- Two alike in each machine, 600 a year: one sets the slice thickness, one shifts a shield. Both are turned by greasy fingers and must hold their setting under vibration.
- Each turns in a 6 mm thick wall without moving lengthwise. The wall's bore is 6.3 mm at the slice setting and 6.1 mm at the shield. Datum: the wall's outer face.
- A wave washer lies on that face: bore 12.8, outside 15.6, and 0.9 mm high where it presses with 20 N. A DIN 6799 clip, size 5 and 0.7 mm thick, holds behind the wall.
- Both nuts are M6 threads in 304 stainless. One is 12 mm long and its near end travels from 13.9 to 24 mm; the other is 20 mm long and travels from 6.8 to 26 mm.
- A blade turns 37 mm behind the datum.
- Brine, fat, cleaner.

One screw should serve both places, so the longer travel sets the thread and the blade sets the limit.

The shank is 36 mm long. With the washer pressed it ends 35.1 mm behind the datum, 1.9 mm short of the blade. The farther nut still has 9.1 mm of thread, one and a half diameters.

The head is 20 mm across and 12 mm high, knurled for greasy fingers, and covers the washer. A 12.5 mm spigot under it centres the washer. It is 0.5 mm high, less than the 0.9 mm gap, so the head presses on the spring and not on the wall. That steady 20 N gives the friction which holds the setting.

The clip's groove is 5 mm in diameter and 0.8 mm wide. The thread starts there. The spring pulls the groove's far flank against the clip, so that flank sets the washer's height. It is 7.6 mm below the head: 0.9 mm for the washer, 6 mm for the wall and 0.7 mm for the clip. The clip's 0.1 mm of play lies on the head's side, just inside the wall's bore. With the play on the far side, the flank would be 7.7 mm below the head, and the washer would stand 1.0 mm high and press with less than 20 N. The machine's model places the clip 0.05 mm off the wall; there it must move up to the wall, or it overlaps the flank by 0.05 mm.

Hardened 420 bar against 304 nuts is less likely to seize than 304 on itself. But brine pits 420, and rust in the thread would jam it. Before the screw is made, the bar must change to Nitronic 60 (UNS S21800), which stands brine at least as well as 304 and seldom seizes on it. The model doesn't name this steel yet.

The part in FreeCAD (millimetres):

```python
"""Setting screw.

z = 0 is the head's underside, 0.9 mm outside the wall's outer face; the shank points to -z.
The knurl and the thread are drawn smooth.
"""

import FreeCAD as App
import Part
from FreeCAD import Vector


def about(centre, length):
    return centre - length / 2, centre + length / 2


SETTER_WALL, SETTER_L, CLIP = 6, 36, (5, 11, 0.7)  # both setting screws; DIN 6799 clip
SETTER_SPRING = (12.8, 15.6, 0.2, 0.9)  # wave washer under each head: bore, outside, sheet, and the height at which it gives 20 N


def turned(*points):
    """A body of revolution about z, from (diameter, z) points; a third number chamfers that corner."""
    path = [Vector(p[0] / 2, 0, p[1]) for p in points]
    profile = []
    for k, p in enumerate(points):
        nearby = (path[k - 1], path[(k + 1) % len(path)])
        profile += [path[k] + (n - path[k]).normalize() * p[2] for n in nearby] if len(p) > 2 else [path[k]]
    face = Part.Face(Part.makePolygon(profile + profile[:1]))
    return face.revolve(Vector(0, 0, 0), Vector(0, 0, 1), 360)


SETTER_GROOVE = about(-SETTER_SPRING[3] - SETTER_WALL - CLIP[2] / 2 + 0.05, CLIP[2] + 0.1)  # the far flank bears on the clip; the play lies toward the head
SETTER_HEAD = (20, 12)

d, height = SETTER_HEAD
# knurled head, spigot for the wave washer, M6 thread, groove for a DIN 6799 clip
spigot = SETTER_SPRING[0] - 0.3
screw = turned(
    (0, height), (d, height, 1), (d, 0, 0.5), (spigot, 0), (spigot, -0.5), (6, -0.5),
    (6, SETTER_GROOVE[1]), (CLIP[0], SETTER_GROOVE[1]), (CLIP[0], SETTER_GROOVE[0]), (6, SETTER_GROOVE[0]),
    (6, -SETTER_L, 0.6), (0, -SETTER_L),
)

result = screw
Part.show(result)
```
